- The front ball bearing of a servo motor sits in a cast aluminium hub that warms from 20 to about 92 °C. This part keeps the bearing's seat true and tight.
- Bearing: clearance C3, outer ring 85 mm across, 19 mm wide, pressed in from the rear.
- Hub, 97 mm across outside; from the seat's floor as datum: ends at 18.85 mm, 0.15 mm short of the ring's rear face, which a plate clamps. The hub is bored to suit.
- Room: three M4 threads in the hub leave 90 mm of diameter.
- Load: 2.2 kN radial, shaft turning at up to 3,000 rpm.
- 12,000 a year.

Aluminium outgrows a steel ring by about 11 millionths per kelvin. Over 85 mm and 72 K that opens a bare seat by 0.07 mm, enough to let the ring creep. A sleeve of S355 grows with the ring, so more than half of that gap never opens.

It is turned from tube, 89.1 mm outside and 84.6 mm inside, a wall of 2.25 mm that stays inside the screw threads. The hub is bored to 89 mm. Of the 0.1 mm interference, the hub's growth takes about 0.07 mm and 0.03 mm still grips when warm. As the grip eases, the squeezed sleeve springs back and its bore opens by about 0.03 mm. Bored to 85 mm, the seat would be loose by that much when warm, so it is bored to 84.96 mm: the ring is then pressed in by 0.04 mm when cold and still sits tight when warm, and the bearing's C3 clearance takes up the squeeze. Pressing in distorts so thin a wall, so the bore is finished in place. A sleeve turned to 85 mm inside would close to about 84.96 mm as it is pressed in, which would leave nothing to cut. Turned to 84.6 mm, it closes to about 84.56 mm and leaves 0.2 mm a side.

The length is 18.85 mm, flush with the hub, which leaves the bearing proud for its clamp plate. A slim taper at the front end guides the sleeve into the hub, and a 0.7 mm chamfer at the rear, of which the boring leaves 0.5 mm, guides the bearing in.

The part in CadQuery (millimetres):

```python
"""Front sleeve."""

import cadquery as cq

LEAD_IN = 0.7  # 0.5 is left once the seat is bored
TIGHT_SLEEVE = 0.1  # of the steel bearing sleeves in aluminium, which grows more when the motor is warm
FRONT_BEARING, FRONT_BEARING_AT = (45, 85, 19), 13  # 6209, C 32.5 kN: 36,000 h at 1500 rpm under 2.2 kN; its seat's floor lies at 13 in the motor
FRONT_SLEEVE_D, FRONT_SLEEVE_BORE = 89, 84.6  # the bore as turned: it closes by about 0.04 as it is pressed in, and is then bored to 84.96
FRONT_BEARING_END = FRONT_BEARING_AT + FRONT_BEARING[2]
FRONT_HUB_END = FRONT_BEARING_END - 0.15  # the outer ring stands proud, so that the retainer clamps it


def sleeve_profiles(seat, bore, length):
    """Outside and bore of a steel bearing sleeve, from z = length down to 0. The bore is drawn as turned, and finished in the hub."""
    outer, inner = (seat + TIGHT_SLEEVE) / 2, bore / 2
    outside = [(outer - 0.3, length), (outer, length - 0.3), (outer, 0.8), (outer - 0.4, 0)]
    return outside, [(inner + LEAD_IN, length), (inner, length - LEAD_IN), (inner, 0)]


FRONT_SLEEVE_L = FRONT_HUB_END - FRONT_BEARING_AT
FRONT_SLEEVE = sleeve_profiles(FRONT_SLEEVE_D, FRONT_SLEEVE_BORE, FRONT_SLEEVE_L)

sleeve = (
    cq.Workplane("XZ")
    .polyline(FRONT_SLEEVE[0] + FRONT_SLEEVE[1][::-1])
    .close()
    .revolve(360, (0, 0, 0), (0, 1, 0))
)

result = sleeve
```
